In a three-jaw gripper, this part turns 8.6 mm of piston travel into 6 mm of radial jaw travel, pushing up with 1,216 N and pulling down with 1,126 N, at worst all on one jaw. It slides in a bush of 12 mm bore and 6 mm length, from whose top face heights count: each jaw, at 120° spacing, has a T-slot that leans inward at 35° to the axis as it rises, 7.8 mm wide and 2.62 mm deep behind a 4.4 × 2 mm throat, with its floor at radius 17.57 and height 8.9 when open, and a fixed plate lies above at 15.8 mm. The piston's 12 mm seat is at −11.2 mm when open, its M5 screw reaches 16.8 mm up from there, and a 1.5 mm pin at radius 4.2, toward one jaw, fixes its angle; below the bush an X-ring of 1.8 mm cord seals on the rod against up to 8 bar; the yearly need is 600, running in grease.

Rod and hooks are one piece of 16MnCr5, so no joint lies between them. It is turned, milled to three arms, case-hardened, then ground on rod and hooks, where it slides.

Each hook is 7.5 mm wide and 2.5 mm thick, which leaves 0.06 mm of play in front of it and behind it. The neck is 3.6 mm wide. With one jaw taking the whole pull, it carries 1,126 / sin 35° = 1,963 N over 3.6 × 7.9 mm, or 69 MPa.

The head is 6.5 mm high. With 8.6 mm of travel it stays 0.3 mm off the bush and 0.4 mm below the plate.

The rod is 11.97 mm thick and reaches 20.1 mm down to the piston's seat. Its hole is 5.3 mm wide for the first 9 mm, so that the M5 screw has a longer free length to stretch and hold its preload.

The model, in FreeCAD:

```python
"""Wedge. Three slanted T-hooks on the piston rod.

Heights count from the underside of the hooks, which lies 8.9 above the bush's top face when open.
Only DISH_Z and ROD_SEAT_Z are the piston's, and count from the underside of its hub.
"""

import math
import FreeCAD as App
import Part
from FreeCAD import Vector

ARMS = (0, 120, 240)
PITCH = {2: 0.4, 2.5: 0.45, 3: 0.5, 4: 0.7, 5: 0.8}
TAP_DRILL = {2: 1.6, 2.5: 2.05, 3: 2.5, 4: 3.3, 5: 4.2}
CLEAR = {2: 2.2, 2.5: 2.7, 3: 3.4, 4: 4.3, 5: 5.3}
DRILL_POINT = 140
WEDGE_ANGLE = 35  # from the central axis
DISH_Z = 4.7
ROD_SEAT_Z = DISH_Z - 1.5
PISTON_SCREW = 5
PISTON_SCREW_L = 20
SCREW_SEAT_DEPTH = 1
BONDED_SEAL = (5.7, 7.4, 10, 1)  # bore of the lip, bore and outside of the steel ring that takes the preload, thickness
PIN_D = 1.5
PIN_R = 4.2
PIN_IN_ROD = 3
BUSH_BORE = 12
ROD_D, ROD_L, ROD_LEAD = BUSH_BORE - 0.03, 20.1, (0.35, 0.6)  # f7
ROD_SCREW_IN = PISTON_SCREW_L - (ROD_SEAT_Z - SCREW_SEAT_DEPTH) - BONDED_SEAL[3]
ROD_FREE_L = 9  # counterbored, so that the screw stretches over 12 mm
WEDGE_H, WEDGE_FILLET = 6.5, 4.5
HOOK_R, HOOK_TIP_R = 17.5, 16.8  # where the hook's face meets the underside, and its blunted tip
HOOK_W, HOOK_T, NECK_W, LIP_ROOM = 7.5, 2.5, 3.6, 2.6
HOOK_EDGE, HOOK_EDGE_L = 0.4, 4  # lead-in along both sides of its lower end
X, Y, Z = Vector(1, 0, 0), Vector(0, 1, 0), Vector(0, 0, 1)


def hook_face(x):
    """The hook's face through (x, 0, 0): +Z is its outward normal, +X runs down the slope."""
    return App.Placement(Vector(x, 0, 0), App.Rotation(Y, 90 - WEDGE_ANGLE))


def point_length(d):
    return d / 2 / math.tan(math.radians(DRILL_POINT / 2))


def tap_depths(size, screw_depth):
    """Depth of thread and of tap drill for a screw that goes in so far."""
    return screw_depth + 1.5 * PITCH[size], screw_depth + 3 * PITCH[size] + 0.1


def hole(x, d, depth):
    """The room of a hole up from the rod's lower end, with a drill's point."""
    bore = Part.makeCylinder(d / 2, depth, Vector(x, 0, -ROD_L))
    point = Part.makeCone(d / 2, 0, point_length(d), Vector(x, 0, depth - ROD_L))
    return bore.fuse(point)


def y_shape(width, reach, radius, height):
    """Three arms of one width, blended where they meet."""
    points = []
    for arm in ARMS:
        turn = App.Rotation(Z, arm)
        points += [turn.multVec(Vector(*p)) for p in (
            (reach, -width / 2, 0),
            (reach, width / 2, 0),
            (width / 2 / math.tan(math.radians(60)), width / 2, 0),
        )]
    solid = Part.Face(Part.makePolygon(points + points[:1])).extrude(Vector(0, 0, height))
    inner = [e for e in solid.Edges if math.hypot(e.CenterOfMass.x, e.CenterOfMass.y) < width]
    return solid.makeFillet(radius, inner)


wedge = y_shape(HOOK_W, HOOK_TIP_R, WEDGE_FILLET, WEDGE_H)

face = hook_face(HOOK_R).toMatrix()
cutters = [Part.makeBox(4 * WEDGE_H, 2 * HOOK_W, WEDGE_H, Vector(-2 * WEDGE_H, -HOOK_W, 0)).transformed(face)]
for side in (-1, 1):
    lip = Part.makeBox(4 * WEDGE_H, HOOK_W, LIP_ROOM,
                       Vector(-2 * WEDGE_H, side * (NECK_W + HOOK_W) / 2 - HOOK_W / 2, -HOOK_T - LIP_ROOM))
    cutters.append(lip.transformed(face))
    a = HOOK_EDGE * math.sqrt(2)
    edge = Part.makeBox(HOOK_EDGE_L, a, a, Vector(-HOOK_EDGE_L, -a / 2, -a / 2))
    place = App.Placement(Vector(HOOK_TIP_R, side * HOOK_W / 2, 0), App.Rotation(X, 45))
    cutters.append(edge.transformed(place.toMatrix()))
for arm in ARMS:
    for cutter in cutters:
        wedge = wedge.cut(cutter.rotated(Vector(0, 0, 0), Z, arm))

rod = Part.makeCylinder(ROD_D / 2, ROD_L - ROD_LEAD[1], Vector(0, 0, ROD_LEAD[1] - ROD_L))
lead = Part.makeCone(ROD_D / 2 - ROD_LEAD[0], ROD_D / 2, ROD_LEAD[1], Vector(0, 0, -ROD_L))
wedge = wedge.fuse(rod.fuse(lead)).removeSplitter()

thread, drill = tap_depths(PISTON_SCREW, ROD_SCREW_IN)
wedge = wedge.cut(hole(0, CLEAR[PISTON_SCREW], ROD_FREE_L))
wedge = wedge.cut(Part.makeCylinder(PISTON_SCREW / 2, thread, Vector(0, 0, -ROD_L)))
wedge = wedge.cut(hole(0, TAP_DRILL[PISTON_SCREW], drill))
wedge = wedge.cut(hole(PIN_R, PIN_D, PIN_IN_ROD))

result = wedge.removeSplitter()
Part.show(result)
```
